Each of a service robot's four wheels needs a carrier between its steering drive and its hub motor, 400 a year, outdoors on gritty paving. The steering output faces down 160 mm above the ground: a 44 mm flange with a 13.8 mm pilot standing out 1.5 mm, four M4 on a 32 mm circle and the motor's cable coming down the middle. Straight below it, 70 mm above the ground, lies the axle of a wheel 140 mm in diameter and 45 mm wide; its shoulders are 50 mm apart, its M10 ends have flats 8 mm apart that must take 12 N m of drive torque, and the tyre brings in up to 410 N upwards and 150 N sideways.

The axle is held at both ends, so the natural shape is an upside-down U. I bend it from 50 × 4 mm steel flat bar: two bends, no welds, then slots and holes, then powder coat. The coat is 0.06 to 0.1 mm thick on each face and would narrow the 8.1 mm slots to 7.98 mm or less, too tight for the 8 mm flats. So the slots, the cheeks' faces under the axle's shoulders and nuts, and the 14 mm hole are masked. So are the top face under the steering flange and the seats of its four screw heads, where the coat would creep and let the short M4 screws go slack. What stays bare is greased once the wheel is in.

The cheeks stand 50 mm apart to meet the axle's shoulders, which leaves 2.5 mm beside the tyre; above it there are 16 mm for screw heads and cable. A 150 N side force puts 75 N on each cheek at 86 mm: 6.5 N m on a 50 × 4 mm section, or 48 MPa. The line of screw holes is 9 mm narrower and, with the 410 N added, stays under 120 MPa.

The slots are 8.1 mm wide and open downwards. They grip the flats against the motor's torque, and the wheel drops out once its nuts are loose. Their closed ends carry the weight. A 14 mm hole takes the pilot and lets the cable through.

The model, in FreeCAD:

```python
"""Wheel fork. Bent from flat bar. The axle runs along its x; the slots hold the axle's flats."""

import math
import FreeCAD as App
import Part
from FreeCAD import Vector

CLEAR = {2: 2.4, 2.2: 2.6, 2.5: 2.9, 2.9: 3.4, 3: 3.4, 4: 4.5, 5: 5.5, 6: 6.6, 8: 9}
WHEEL_D = 140
AXLE_D = 10
FORK_Z, FORK_LOW, FORK_T, FORK_GAP, FORK_W, AXLE_SLOT = 160, 56, 4, 50, 50, 8.1
STEER_OUT_PCD = 32


def circle_of(pcd, count, start=0.0, z=0.0):
    """Places on a bolt circle."""
    turns = [math.radians(start + 360 * k / count) for k in range(count)]
    return [Vector(pcd / 2 * math.cos(t), pcd / 2 * math.sin(t), z) for t in turns]


def arch(x, low, top, width, radius):
    """A block from -x to x, with its two upper edges along y rounded."""
    box = Part.makeBox(2 * x, width, top - low, Vector(-x, -width / 2, low))
    edges = [e for e in box.Edges
             if abs(e.CenterOfMass.z - top) < 1e-6 and abs(abs(e.CenterOfMass.x) - x) < 1e-6]
    return box.makeFillet(radius, edges)


def strip(x, low, top, thick, width):
    """Sheet that is folded along a centre line in x and z, with an inside radius of one thickness."""
    outside = arch(x + thick / 2, low, top + thick / 2, width, 2 * thick)
    inside = arch(x - thick / 2, low, top - thick / 2, width, thick)
    return outside.cut(inside)


def fork_holes():
    """Four for the steering servo's screws, and one for its pilot and the wheel's cable."""
    return [(place, CLEAR[4]) for place in circle_of(STEER_OUT_PCD, 4, 45, FORK_Z)] + [(Vector(0, 0, FORK_Z), 14)]


x, top = FORK_GAP / 2 + FORK_T / 2, FORK_Z - FORK_T / 2
fork = strip(x, FORK_LOW, top, FORK_T, FORK_W)
slot = Part.makeBox(4 * x, AXLE_SLOT, (WHEEL_D + AXLE_D) / 2, Vector(-2 * x, -AXLE_SLOT / 2, 0))
fork = fork.cut(slot)
for place, d in fork_holes():
    fork = fork.cut(Part.makeCylinder(d / 2, 3 * FORK_T, place - Vector(0, 0, 2 * FORK_T)))

result = fork.removeSplitter()
Part.show(result)
```
